This is the right-hand wall of a ukulele's body, on show and glued all round. From the tail's centre line the outer face runs straight 4 mm, radius 155 through 20 degrees, straight 4, radius 106 through 102, straight 62, hollow radius 42 through 61, straight 15, radius 44 through 74, straight 4, radius 75 through 45, then straight to the neck's centre line. It stops 4 mm from the centre line at the tail, against a filler strip, and 9 mm from it at the neck, beside a tenon. The body is 87 mm deep at the tail; the back falls 1.8 degrees toward the neck and is arched across to a radius of 3660 mm. Edge bindings take about 5 mm of the depth at top and back. The neck presses on it with up to 180 N, where a block backs it. Living-room air; 60 a year.

A wall this curved is best bent from one strip, with the grain running round the body. I choose rosewood, 2 mm thick. At the tightest places the middle of the strip has a radius of 43 mm, so its faces strain 1/43, or 2.3%, which hot wood takes. At 3 mm it would be about 3.5%, with more risk of cracking. The neck's 180 N needs no extra thickness, because the block behind carries it.

The strip is about 500 mm long, sawn, bent over a heated form and then trimmed. The edge toward the top is square and plane, so the bent side can stand on it while the other edge is routed. That other edge is also one plane, sloping 1.8 degrees along the body and 1 degree across it. It does not follow the back's arch; the two differ by about 0.6 mm at most, which the binding takes up.

The model, in FreeCAD:

```python
"""Side right, as seen from the body's back.

The origin is on the centre line at the tail, in the top's outer face: X runs to the right, Y to the neck, Z to the back.
"""

import FreeCAD as App
import Part
from FreeCAD import Vector
from math import copysign, cos, radians, sin

rim_path = [(4, 155, 20), (4, 106, 102), (62, 42, -61), (15, 44, 74), (4, 75, 45)]  # tail to neck: straight, radius, turn
tail_depth = 87
back_slope = 1.8
chord_slope = 1
side_t = 2
binding_h = 5
glue = 0.05  # glue line
tenon_w = 18


def rim(inset):
    """The arcs (start, middle, end) of the body's right outline from tail to neck, so far inside the outer face."""
    x, y, heading = 0, inset, 0
    arcs = []
    for straight, radius, turn in rim_path:
        x += straight * cos(radians(heading))
        y += straight * sin(radians(heading))
        r = copysign(radius, turn) - inset  # negative for a turn to the right
        cx = x - r * sin(radians(heading))
        cy = y + r * cos(radians(heading))
        angles = [radians(heading + turn * share) for share in (0, 0.5, 1)]
        arc = [Vector(cx + r * sin(a), cy - r * cos(a), 0) for a in angles]
        arcs.append(arc)
        x, y = arc[-1].x, arc[-1].y
        heading += turn
    return arcs


def back_chord(depth):
    """A plane so deep under the back at the centre line and at the widest point: the side's edge toward the back lies in it."""
    back = App.Placement(Vector(0, 0, tail_depth), App.Rotation(Vector(1, 0, 0), -back_slope))
    chord = App.Placement(Vector(0, 0, -depth), App.Rotation(Vector(0, 1, 0), chord_slope))
    return back * chord


def strip(low, high):
    """A strip that follows the right half of the rim between two heights, from the first arc to the neck's tenon."""
    outer, inner = rim(0), rim(side_t)
    neck_gap = tenon_w / 2 + glue
    first = Vector(neck_gap, inner[-1][-1].y, 0)
    last = Vector(neck_gap, outer[-1][-1].y, 0)
    edges = []
    point = first
    for start, middle, end in [arc[::-1] for arc in reversed(inner)] + outer:
        edges.append(Part.LineSegment(point, start).toShape())
        edges.append(Part.Arc(start, middle, end).toShape())
        point = end
    edges.append(Part.LineSegment(point, last).toShape())
    edges.append(Part.LineSegment(last, first).toShape())
    profile = Part.Face(Part.Wire(edges))
    profile.translate(Vector(0, 0, low))
    return profile.extrude(Vector(0, 0, high - low))


above_chord = Part.makeBox(1000, 1000, tail_depth, Vector(-500, -500, 0))
above_chord.Placement = back_chord(binding_h)
side = strip(binding_h, tail_depth).cut(above_chord)

result = side
Part.show(result)
```
